- A short fixed piece of rail at the right-hand exit of a track switch. It fills the gap between a rail that slides sideways and the next fixed rail. 100,000 a year.
- Datum: the exit joint J, at running height. The way there heads 45° to the right of the switch's straight line, on a curve of 135 mm radius.
- The sliding rail's end moves along a line square to the straight, 5.8 mm before J, measured along the straight.
- Rails have a half-round top, 4.6 mm wide. Wheel flanges, 6.4 mm apart at the tyre, reach 2.9 mm below it. The wheel's toothed rim, 5.5 mm or more to one side of the rail's middle, reaches 5.5 mm below it.
- Post: seat 5.6 mm below the top, with a peg 2.08 mm across and 2.8 mm high, 4.2 mm before J. A divider at J, 1 mm thick and 3.2 mm wide, rises 0.6 mm above the seat.
- A 200 g robot rolls over it. It plugs on by hand.

The sliding rail decides the odd end. It passes along a line square to the straight, so the stub is cut in that same plane, slanted to its own run. The gap is then an even 0.6 mm in every position while the stub sits square, and enough of it is left when the stub turns on its peg that nothing catches.

The other end stops 0.1 mm short of the joint. That leaves about 7 mm along the middle, on the same 135 mm curve, so the wheel meets no kink while the stub sits square. Turned on its peg as far as the divider lets it, 3.4°, the stub stands 0.24 mm aside at the joint. The flanges pass that, as they have 0.9 mm on each side of the rail.

At this length I leave the ABS section solid, because a core would save almost nothing. The top is half round, 4.6 mm wide, over a 3.6 mm keel that stays clear of the flanges. A block below reaches the seat and starts 0.6 mm from the joint, beside the divider. Its six-sided socket, 2.0 mm across flats and 3 mm deep, grips the single peg. But one round peg doesn't set the stub's angle. The divider has to limit it, so the block stands only 0.1 mm from the divider and has corners of 0.2 mm radius: it stops at 3.4°, where the stub's far corner has come 0.3 mm nearer to the sliding rail. With 0.2 mm to the divider and corners of 0.5 mm, the block could turn 8° before the divider stops it, and at 4.5° the far corner would have used up a gap of 0.4 mm. The slide also has 0.1 mm of play toward the stub on its guides. That is why the slanted end leaves 0.6 mm with the stub square: 0.6 - 0.3 - 0.1 = 0.2 mm is left with the stub turned and the slide's play taken up. The mould parts under the crown.

CAD program (FreeCAD, mm):

```python
"""Right stub. The origin is on the floor under the switch's entry, and the switch's straight line runs along +y; J is at (39.5, 95.5, 26)."""

import FreeCAD as App
import Part
from FreeCAD import Vector
from math import cos, degrees, radians, sin

LAND = 3.0  # a face as low as this needs no draft
GAP = 0.1  # between pieces that only pass or cover each other
LEAD = 0.3  # lead-in chamfers
RAIL_L = 90.0
CURVE_R, CURVE_ANGLE = 1.5 * RAIL_L, 45.0
CURVE_L = CURVE_R * radians(CURVE_ANGLE)
RAIL_TOP, RAIL_W, RAIL_SKIRT_Z, KEEL_W, KEEL_Z = 26.0, 4.6, 22.7, 3.6, 21.2
RAIL_AXIS_Z = RAIL_TOP - RAIL_W / 2
SEAT_Z, SEAT_W, SEAT_FROM, SEAT_TO = 20.4, 4.2, 0.6, 6.4  # starts 0.1 from the divider, which stops the stub's turn on its peg
RAIL_PEG_AT = 4.2
RAIL_PEG_D = 2.0
SEAT_R = 0.2  # rounder corners would let the stub turn further
STUB_L = 12.0
TURN_ROOM = 0.2  # off the slanted end, for the stub's turn and the slide's play


def hexagon(flats, z):
    r = flats / 2 / cos(radians(30))
    angles = [radians(30 + 60 * i) for i in range(7)]
    points = [Vector(r * cos(a), r * sin(a), z) for a in angles[:6]]
    return Part.Face(Part.makePolygon(points + points[:1]))


def socket(d, z0, z1):
    """Six-sided, so that a round peg crushes its flats and doesn't split it; the mouth z0 has a lead-in."""
    r = d / 2
    hole = hexagon(d, z0).extrude(Vector(0, 0, z1 - z0))
    return hole.fuse(Part.makeCone(r + LEAD, r - GAP, LEAD + GAP, Vector(0, 0, z0)))


def rail_section():
    w, k = RAIL_W / 2, KEEL_W / 2
    crown = Part.Arc(Vector(w, 0, RAIL_AXIS_Z), Vector(0, 0, RAIL_TOP), Vector(-w, 0, RAIL_AXIS_Z)).toShape()
    sides = Part.makePolygon([
        Vector(-w, 0, RAIL_AXIS_Z),
        Vector(-w, 0, RAIL_SKIRT_Z),
        Vector(-k, 0, RAIL_SKIRT_Z),
        Vector(-k, 0, KEEL_Z),
        Vector(k, 0, KEEL_Z),
        Vector(k, 0, RAIL_SKIRT_Z),
        Vector(w, 0, RAIL_SKIRT_Z),
        Vector(w, 0, RAIL_AXIS_Z),
    ])
    return Part.Face(Part.Wire([crown] + sides.Edges))


def along(run):
    """The place so far along a rail that bends right."""
    turn = App.Rotation(Vector(0, 0, 1), -degrees(run / CURVE_R))
    return App.Placement(Vector(0, 0, 0), turn, Vector(CURVE_R, 0, 0))


def run_out(section, start, end):
    """Draws a section along a rail."""
    face = section.transformed(along(start).toMatrix())
    return face.revolve(Vector(CURVE_R, 0, 0), Vector(0, 0, -1), degrees((end - start) / CURVE_R))


def rail_seat(stub, joint):
    """The block at a rail's end that plugs onto a post."""
    seat = Part.makeBox(SEAT_W, SEAT_TO - SEAT_FROM, RAIL_SKIRT_Z - SEAT_Z, Vector(-SEAT_W / 2, SEAT_FROM, SEAT_Z))
    seat = seat.makeFillet(SEAT_R, [e for e in seat.Edges if e.BoundBox.ZLength > 1])
    stub = stub.fuse(seat.transformed(joint.toMatrix())).removeSplitter()
    peg_hole = socket(RAIL_PEG_D, SEAT_Z, SEAT_Z + LAND).translated(Vector(0, RAIL_PEG_AT, 0))
    return stub.cut(peg_hole.transformed(joint.toMatrix()))


# Fills the last degrees of a switch's curve.
stub = run_out(rail_section(), CURVE_L - STUB_L, CURVE_L - GAP)
stub = rail_seat(stub, along(CURVE_L) * App.Placement(Vector(0, 0, 0), App.Rotation(Vector(0, 0, 1), 180)))
stub = stub.cut(Part.makeBox(RAIL_L, RAIL_L + GAP + TURN_ROOM, RAIL_L))

result = stub.removeSplitter()
Part.show(result)
```
